- Upper plate of a swinging fork that moves a circuit breaker's toggle; it takes the drive from a crank pin.
- Origin at the fork's pivot, x along the fork.
- Pivot: 10 mm journal.
- Crank pin: 7 mm, hardened, on the x axis, sliding between x 43.1 and x 52.5.
- Three rivets with 4 mm tails join it to the lower plate, at (15, 0) and (51, ±17).
- Height between the rivets' collars and the crank pin's collar: 3 mm.
- The fork swings up to 22.4° from its middle. Housing walls stand 45 mm either side of the pivot.
- Pin force up to 190 N for 15,000 cycles; 2.9 kN if the toggle jams.
- 30,000 a year, greased, indoors. The press is rated 63 t.

Wear in the slot governs, since the pin slides along it on every throw. I blank the plate from 2.5 mm 16MnCr5 sheet and case harden it, then tumble, zinc plate and bake it. The thickness leaves 0.5 mm under the pin's collar. The round pin touches the slot's straight flank along a 2.5 mm line, so at 2.9 kN the Hertz pressure peaks at √(2,900 × 113,000 / (π × 2.5 × 3.5)) = 3,450 MPa, and at 190 N it is 880 MPa. Hardened steel takes the daily load easily, but a jam comes near the 4,000 MPa or so that bearing-hard steel stands. The case must therefore have at least 58 HRC and be 0.5 mm deep, and a jam may still leave a shallow mark in the flank.

The slot is 7.3 mm wide, with end centres at x 42.5 and 53, so the pin never reaches an end. Beyond it about 5 mm of metal remains. The pivot hole is 10.3 mm, with at least 3 mm round it, and the rivet holes are 4.2 mm.

The outline is a wedge, narrow at the pivot and 48 mm wide at the rollers' rivets, where the load leaves the plate. Its corners have 5 mm radii, and at full swing the wide end stays about 2 mm off the housing wall.

CAD program (CadQuery, mm):

```python
"""Fork drive plate."""

import cadquery as cq

SHEET = 2.5
PLAY = 0.3
RIVET_PLAY = 0.2
PIN_D = 7
RIVET_TAIL = 4
TOGGLE_X = 51
ROLLER_Y = 17
ROLLERS = [(TOGGLE_X, -ROLLER_Y), (TOGGLE_X, ROLLER_Y)]
RIVETS = [(15, 0), *ROLLERS]
DRIVE_SLOT = (42.5, 53)
DRIVE_PLATE = [(-8.5, -6), (47, -24), (58, -24), (62, 0), (58, 24), (47, 24), (-8.5, 6)]
PLATE_R = 5
SPINDLE_D = 10


def lever_blank(corners, holes, hole_d):
    """Lever with its spindle's hole at the origin, and its rivet holes."""
    outline = cq.Sketch().polygon([*corners, corners[0]]).vertices().fillet(PLATE_R)
    return (
        cq.Workplane("XY")
        .placeSketch(outline)
        .extrude(SHEET)
        .pushPoints([(0, 0)])
        .circle((SPINDLE_D + PLAY) / 2)
        .cutThruAll()
        .pushPoints(holes)
        .circle((hole_d + RIVET_PLAY) / 2)
        .cutThruAll()
    )


plate = (
    lever_blank(DRIVE_PLATE, RIVETS, RIVET_TAIL)
    .pushPoints([(sum(DRIVE_SLOT) / 2, 0)])
    .slot2D(DRIVE_SLOT[1] - DRIVE_SLOT[0] + PIN_D + PLAY, PIN_D + PLAY)
    .cutThruAll()
)

result = plate
```
